- Carries the ball castor at the tail of a 510 g indoor robot. Twelve a year.
- The tail is light: only about 1.5 N rests on the castor, and it lifts when the robot brakes hard. Weight here is welcome.
- Datum: underside of the base plate, on the castor's axis.
- Above: the base, 3.2 mm thick with a 4.5 mm hole. An M4 x 10 screw comes down through it.
- Below: a bought ball unit with a body 24 mm in diameter and 12 mm high. Its 31 mm flange must bear 23.8 mm below the datum.
- Switches on both sides: down to 6.4 mm, their terminals come within 4.6 mm of the axis; down to 8.8 mm, their screws and nuts come within 9.9 mm.
- A servo stands 16.4 mm ahead of the axis.
- Worst load: the whole weight, 5 N, down or sideways at the floor, 33.3 mm below the datum.

Since weight at the tail helps, I turn the leg from free-cutting steel and zinc-plate it. It weighs about 28 g; in aluminium it would be 10 g.

The lower end is a bell of 28 mm with a 24.1 mm bore, 12.3 mm deep. The ball unit's flange bears on the bell's edge, so the bore's floor never touches the unit. The 0.05 mm gap all round takes retaining compound.

Above, the leg tapers to an 8 mm neck within 2.5 mm of height. That passes under the switch screws and leaves 0.6 mm to the terminals. Sideways load bends the neck with 5 × 33.3 = 167 N mm, or about 3.5 MPa round the M4 thread.

The thread is 8.5 mm deep for 6.8 mm of screw. The hole is drilled right through, so that air can escape when the ball unit is pushed in.

CAD program (FreeCAD, mm):

```python
"""Castor leg, upright: the bell's lower edge lies on z = 0, and the brief's datum at the top, on z = 23.8."""

import math
import FreeCAD as App
import Part
from FreeCAD import Vector

PITCH = {2: 0.4, 2.5: 0.45, 3: 0.5, 4: 0.7}
LEAD_IN = 0.3
BASE_Z = 33.3
CUP_D = 24
CUP_H = 12
CUP_OUT = 9.5
LEG_D, LEG_BELL_D, LEG_BELL_H, LEG_TAPER_H, LEG_PLAY, LEG_THREAD = 8, 28, 13.3, 2.5, 0.1, 8.5
LEG_L = BASE_Z - CUP_OUT  # the leg is of steel, which keeps the tail down


def turned(points):
    """A solid turned about the z axis from a profile of (radius, z) points."""
    profile = [Vector(r, 0, z) for r, z in points]
    face = Part.Face(Part.makePolygon(profile + profile[:1]))
    return face.revolve(Vector(0, 0, 0), Vector(0, 0, 1), 360)


def tapped(top, size, thread, drilled):
    """A tapped hole, down from the place top, with the drill's cone."""
    core = (size - PITCH[size]) / 2
    hole = turned([(0, 0), (size / 2 + LEAD_IN, 0), (size / 2, -LEAD_IN), (size / 2, -thread),
                   (core, -thread), (core, -drilled), (0, -drilled - core / math.tan(math.radians(59)))])
    return hole.translated(top)


LEG_BORE, LEG_BORE_H, LEG_BREAK = CUP_D + LEG_PLAY, CUP_H + 0.3, 0.4

leg = turned([(0, LEG_BORE_H), (LEG_BORE / 2, LEG_BORE_H), (LEG_BORE / 2, LEG_BREAK), (LEG_BORE / 2 + LEG_BREAK, 0), (LEG_BELL_D / 2, 0), (LEG_BELL_D / 2, LEG_BELL_H),
              (LEG_D / 2, LEG_BELL_H + LEG_TAPER_H), (LEG_D / 2, LEG_L - LEG_BREAK), (LEG_D / 2 - LEG_BREAK, LEG_L), (0, LEG_L)])
leg = leg.cut(tapped(Vector(0, 0, LEG_L), 4, LEG_THREAD, LEG_L))  # drilled through, which vents the seat

result = leg
Part.show(result)
```
